Please design the fixed half of a lid hinge. One sits at each end of a hopper's left side, 600 a year in all.

The hinge axis runs 15 mm outside the hopper's side face and 17 mm below its rim. The rim is folded outward above it: the fold's underside is 14 mm over the axis, with a 4 mm radius in the corner.

The pivot is a bought shoulder screw with 11 mm of M6 thread. The lid's end flanges have their inner faces 23.5 mm in front of the front wall and 13.5 mm behind the rear wall. Both walls are 8 mm thick, and the part may also join the hopper's side beyond them. The walls' edges stand 5 mm out from that side, but are notched flush with it from 10 mm below the axis upward, to seat the part. The lid's long edge swings round the outer side, 15 mm from the axis at its closest.

Load is 150 N in any direction. The hopper is 304, and everything is hosed daily.

The block fills the space between the hopper's side and the pivot, so it can be welded straight on without a bracket. It is sawn from 25 × 20 mm bar in 304, 38 mm long. One length suits both ends: with 0.5 mm left to the lid, it overlaps wall and hopper side by 15 mm at the front and 25 mm at the rear.

At 20 mm high, its top is 10 mm above the axis and just clears the rim's bend. The tapped hole is 2.5 mm off the middle, toward the outside. The outer corners then lie 14.1 mm from the axis and clear the lid's edge at 15 mm. With a central hole they would lie at 16 mm, and the lid would strike them.

The M6 thread is 14 mm deep for 11 mm of screw, in an 18 mm drilled hole.

The part in OpenSCAD (millimetres):

```openscad
// Hinge block, standing on end: the origin is the middle of the end that faces the lid's flange, z runs along the hinge axis, and the hopper's side is at +x.

$fn = 96;

BLOCK_L = 38;
BLOCK_W = 25;
BLOCK_H = 20;
BLOCK_HOLE = 2.5;  // the hole lies outside the block's middle
BLIND = [  // metric thread: tap drill, thread's depth, drill's depth
    [6, 5, 14, 18],
    [8, 6.8, 16, 21],
    [12, 10.2, 24, 30],
    [24, 22, 30, 38],
];
eps = 0.01;

module blind_tap(m) {
    row = [for (b = BLIND) if (b[0] == m) b][0];
    drill = row[1];
    thread = row[2];
    depth = row[3];

    translate([0, 0, -depth]) cylinder(d = drill, h = depth + eps);
    translate([0, 0, -thread]) cylinder(d = m, h = thread + eps);
}

module block() {
    difference() {
        translate([-BLOCK_W / 2, -BLOCK_H / 2, -BLOCK_L])
            cube([BLOCK_W, BLOCK_H, BLOCK_L]);
        translate([-BLOCK_HOLE, 0, 0]) blind_tap(6);
    }
}

block();
```
